The mast of a patient lift has two uprights, joined by a foot plate and a head 1,158 mm above it. This is the left one. Heights are from the foot plate.

- Front: a 25.4 mm wide bar lies on it from 332 to 1,152 and carries a guide rail. The rail's M5 screws stand at 352 and every 60 mm above, 14 in all; their tips come 1 mm through the bar.
- Rear: a plate with electric drives hangs on M5 screws at 302 and 885, with no access from inside.
- The lift's upper M12 bolt, with an 18 mm head, goes in sideways from the left at 634, 3.4 mm ahead of the upright's middle.
- Load: half of an 870 N·m overhang, bending it forward.
- An actuator on one side and a cable chain on the other leave 40 mm of width.
- 100 a year.

The load bends the mast forward, and width is short, so I stand a box tube with its long side fore and aft: 57.15 × 31.75 × 2 mm, in S235, sawn to 1,157.8 mm and drilled in a jig.

The weakest section is at 302 mm, where a 7 mm hole for an M5 rivet nut pierces the rear wall. About 127,000 mm⁴ remains there, and the rear wall lies 29.8 mm from the shifted neutral axis: 435,000 × 29.8 / 127,000 = 102 MPa, against a yield of 235. Rivet nuts suit a closed tube, since they are set from outside. The second one sits at 885.

In the front wall, fourteen 5.5 mm holes clear the rail screws' tips. They go through that wall only.

A 22 mm hole through both side walls lets the M12 bolt's head pass. It lies close to the tube's middle, where bending hardly stresses the wall.

The model, in FreeCAD:

```python
"""Left upright."""

import FreeCAD as App
import Part
from FreeCAD import Vector

THIN = 1.21
SHEET = 3.04
HEAVY_PLATE = 7.94
TUBE_CORNER = 4
CLEAR = {3: 3.4, 4: 4.5, 5: 5.5, 6: 6.6, 8: 9, 10: 11}
RIVET_NUT_HOLE = {4: 6, 5: 7, 6: 9}
SIDES = (-1, 1)                                           # right, left
BASE_TOP = 170
COLUMN_TOP = 1356
LID_H = 16
SHELL_TOP = COLUMN_TOP - LID_H
MAST_BACK, UPRIGHT_Y, UPRIGHT_D, UPRIGHT_W, UPRIGHT_WALL = 98, 62, 57.15, 31.75, 2
MAST_FOOT, MAST_TOP = BASE_TOP + HEAVY_PLATE, SHELL_TOP - THIN - SHEET
UPRIGHT_X = MAST_BACK + UPRIGHT_D / 2
GUIDE_FOOT = 510
GUIDE_LENGTH = 820
GUIDE_PITCH = 60
GUIDE_HOLES = range(20, GUIDE_LENGTH, GUIDE_PITCH)
LIFT_X = 130
UPPER_PIN = 812
PIN_ACCESS = 22
DRIVE_PLATE_SCREWS = [(s * UPRIGHT_Y, z) for s in SIDES for z in (480, 1063)]
X, Y = Vector(1, 0, 0), Vector(0, 1, 0)


def cross_holes(d, starts, way, depth):
    return [Part.makeCylinder(d / 2, depth, Vector(*p), way) for p in starts]


def rounded_bar(w, h, corner, length):
    bar = Part.makeBox(w, h, length, Vector(-w / 2, -h / 2, 0))
    uprights = [e for e in bar.Edges if e.BoundBox.ZLength > length / 2]
    return bar.makeFillet(corner, uprights)


def box_section(w, h, wall, length):
    outer = rounded_bar(w, h, TUBE_CORNER, length)
    inner = rounded_bar(w - 2 * wall, h - 2 * wall, TUBE_CORNER - wall, length)
    return outer.cut(inner)


up = lambda z: z - MAST_FOOT
part = box_section(UPRIGHT_D, UPRIGHT_W, UPRIGHT_WALL, up(MAST_TOP))
holes = cross_holes(CLEAR[5], [(0, 0, up(GUIDE_FOOT + z)) for z in GUIDE_HOLES], X, UPRIGHT_D)
holes += cross_holes(RIVET_NUT_HOLE[5], [(0, 0, up(z)) for y, z in DRIVE_PLATE_SCREWS if y > 0], -X, UPRIGHT_D)
# the actuator's upper bolt goes in from the left
holes += cross_holes(PIN_ACCESS, [(LIFT_X - UPRIGHT_X, -UPRIGHT_W, up(UPPER_PIN))], Y, 2 * UPRIGHT_W)
for hole in holes:
    part = part.cut(hole)

result = part.removeSplitter()
Part.show(result)
```
